Four breaker terminals of one phase have to be joined by a single conductor that sits in an insulating channel directly below them. Volume is 200,000 a year, indoors in a distribution board.

All positions are from the channel floor (z = 0), its centre plane (x = 0) and its mid-length (y = 0).
- Channel: 1.6 mm wide. Two sloping snap barbs leave a 0.7 mm opening; their flat undersides are at z = 11.2.
- The barbs are notched 11.6 mm long at y = ±26.7 and ±80.1.
- Terminals stand above the notches. They have M6 screws and take forks up to 12 mm wide and 1.5 mm thick, with tips at z = 30.
- Forks of other phases, 11.8 mm wide, stand 17.8 mm to each side and can float 0.2 mm toward this part. Keep 5.5 mm of air with this part's own play included.
- Current: 80 A from first to last terminal, with 2 W of loss at most at 80 °C.

Terminals and channel share one plane, so the part can stay flat: one stamping from 1.5 mm copper ETP strip, with no bends.

Loss sets the spine. At 10.8 mm high it has 16 mm², and 160 mm of it gives 0.17 milliohm. With necks and forks, the path is about 0.22 milliohm: 1.4 W cold and 1.7 W at 80 °C. The spine's top edge sits 0.4 mm under the barbs.

Necks are 11.2 mm wide, which leaves 0.2 mm on each side in their notches, or about 0.11 mm at the root radii. Above them the forks widen to 11.8 mm. That leaves 6.0 mm to the next phase, and 5.6 mm if both parts shift by 0.2 mm; a full 12 mm fork on this part would leave no margin.

The slot is 6.4 mm wide and 7.2 mm deep, with a flared mouth to find the screw. Prongs taper to rounded tips. A second press coins the tips as a lead-in, and the spine's foot so that it parts the barbs.

The part in CadQuery (millimetres):

```python
"""Straight comb. L2, in the middle channel."""

import cadquery as cq

LENGTH = 210
POLES = 3
FORKS = 4  # on each comb
MODULE = 17.8
STRIP = 1.5
FORK_W = 11.8
SLOT_W, SLOT_DEPTH = 6.4, 7.2
FLARE = 0.3  # of the slot's mouth, a side
TAPER_H, TAPER_W, TAPER_R = 2.2, 1.1, 6  # the prongs narrow toward their tips
TIP_R = 0.8
COIN, COIN_H = 0.15 * STRIP, 1.7  # lead-in on each face of a tip
COMB_H = 30
SPINE_H = 10.8  # gives 16 mm2 of copper
NECK_W, NECK_H = 11.2, 20  # from there the neck widens to the standard fork
CORNER_R = STRIP / 2  # at the necks' roots and the spine's ends
FOOT_COIN, FOOT_COIN_H = 0.4, 0.5  # leads the spine past the barbs
FORK_PITCH = POLES * MODULE
SPINE_L = (FORKS - 1) * FORK_PITCH + NECK_W


def fork_blank():
    """One neck with its two prongs, thicker than the strip."""
    rows = [(SPINE_H, NECK_W), (NECK_H, NECK_W), (COMB_H - SLOT_DEPTH, FORK_W),
            (COMB_H - TAPER_H, FORK_W), (COMB_H, FORK_W - 2 * TAPER_W)]
    points = [(side * width / 2, z) for side in (1, -1) for z, width in rows[::side]]
    slot = cq.Workplane("YZ").center(0, COMB_H).slot2D(2 * SLOT_DEPTH, SLOT_W, 90).extrude(2 * STRIP, both=True)
    mouth = (
        cq.Workplane("YZ", origin=(0, 0, COMB_H))
        .polyline([(-SLOT_W / 2, -TAPER_H), (SLOT_W / 2, -TAPER_H), (SLOT_W / 2 + FLARE, 0), (-SLOT_W / 2 - FLARE, 0)])
        .close()
        .extrude(2 * STRIP, both=True)
    )
    fork = cq.Workplane("YZ").polyline(points).close().extrude(STRIP, both=True).cut(slot).cut(mouth)
    fork = fork.edges("|X").filter(lambda e: abs(e.Center().z - (COMB_H - TAPER_H)) < 0.01).fillet(TAPER_R)
    return fork.edges("|X").filter(lambda e: abs(e.Center().z - COMB_H) < 0.01).fillet(TIP_R)


# The strip, with lead-ins coined on both faces of the tips and of the spine's foot
strip = (
    cq.Workplane("XZ")
    .polyline([
        (STRIP / 2 - FOOT_COIN, 0),
        (STRIP / 2, FOOT_COIN_H),
        (STRIP / 2, COMB_H - COIN_H),
        (STRIP / 2 - COIN, COMB_H),
        (-STRIP / 2 + COIN, COMB_H),
        (-STRIP / 2, COMB_H - COIN_H),
        (-STRIP / 2, FOOT_COIN_H),
        (-STRIP / 2 + FOOT_COIN, 0),
    ])
    .close()
    .extrude(LENGTH / 2, both=True)
)

fork = fork_blank()
outline = cq.Workplane("YZ").center(0, SPINE_H / 2).rect(SPINE_L, SPINE_H).extrude(STRIP, both=True)
for i in range(FORKS):
    outline = outline.union(fork.translate((0, (i - (FORKS - 1) / 2) * FORK_PITCH, 0)))
outline = outline.edges("|X").filter(lambda e: e.Center().z < SPINE_H + CORNER_R).fillet(CORNER_R)

result = strip.intersect(outline)
```
